Carry 15.9 kN of thrust from a brake chamber's push plate to the fork on the brake lever. Zero is the plate's surface, a flat about 38 mm across in 4 mm steel; there can be no hole in the plate.

Distances at rest: a loose dust shield with a 16.6 mm bore at 68.5 to 70.5 mm, then a 26 mm hole in the chamber floor up to 74.5 mm. A jam nut sits at 85 to 94.5 mm and the fork's hub from 94.5 to 114.5 mm, both threaded 5/8-18 UNF. Nothing may stand out into the fork past 114.5 mm. The lever's pin is at 147.5 mm.

The part moves 57 mm outward and tilts up to 3.5°. At full travel a fixed ring with a 26 mm hole comes to 10 mm from zero. The shield must never run on thread. Salt spray reaches the outer end. Yearly need: 100,000.

The fork's thread sets the diameter at 15.875 mm. On the thread's core of 157 mm² the thrust is 101 MPa. At this length it yields before it buckles, and a plain rod in C10C is enough. It is cold headed and thread rolled, with little waste, and the soft steel welds readily.

The head is 36 mm across to spread the thrust over the plate. Its rim is 4.2 mm thick and, once welded, it tapers to the shank at 9.2 mm, so only the slim shank reaches the ring's hole at full travel. Under it a ring 0.8 mm high and 32 mm in mean diameter is projection welded to the plate, which needs no hole.

The rod is 113.5 mm long as headed. The weld melts the ring down by 0.8 mm, so the rod ends 1.8 mm short of the fork. The thread covers the last 34 mm. It starts at 78.7 mm, outside the floor, and moves away from the shield as the rod goes out. Zinc plating follows the weld.

CAD program (FreeCAD, mm):

```python
"""Push rod."""

import FreeCAD as App
import Part
from FreeCAD import Vector

CAP_T = 3
HOUSING_H = 58
TIP = 1.5  # chamfer on the rod's outer end
CAP_H = 36
RUBBER_T = 2.5
PLATE_T = 4
DISH_H = 5
ROD_D = 15.875
ROD_HEAD_D, ROD_HEAD_RIM, ROD_HEAD_H = 36, 5, 10
WELD_H, WELD_FOOT, WELD_CREST = 0.8, 1.5, 0.5
ROD_WELD_R = 16
PIN_OUT = 68
FORK_DEPTH = 33
CUP_Z = CAP_T - CAP_H
PLATE_Z = CUP_Z + RUBBER_T
SPRING_Z = PLATE_Z + PLATE_T
ROD_Z = SPRING_Z + DISH_H
PIN_Z = HOUSING_H + PIN_OUT
ROD_L = PIN_Z - FORK_DEPTH - 1 - ROD_Z


def weld_ring(r, way):
    """The (r, z) of a ring projection, from its inner foot outward. Its crest is at z = 0, and its piece lies toward way."""
    return [(r - WELD_FOOT / 2, way * WELD_H), (r - WELD_CREST / 2, 0), (r + WELD_CREST / 2, 0), (r + WELD_FOOT / 2, way * WELD_H)]


profile = [(0, WELD_H), *weld_ring(ROD_WELD_R, 1), (ROD_HEAD_D / 2, WELD_H), (ROD_HEAD_D / 2, ROD_HEAD_RIM),
           (ROD_D / 2, ROD_HEAD_H), (ROD_D / 2, ROD_L - TIP), (ROD_D / 2 - TIP, ROD_L), (0, ROD_L), (0, WELD_H)]
face = Part.Face(Part.makePolygon([Vector(r, 0, z) for r, z in profile]))
rod = face.revolve(Vector(0, 0, 0), Vector(0, 0, 1), 360)

result = rod
Part.show(result)
```
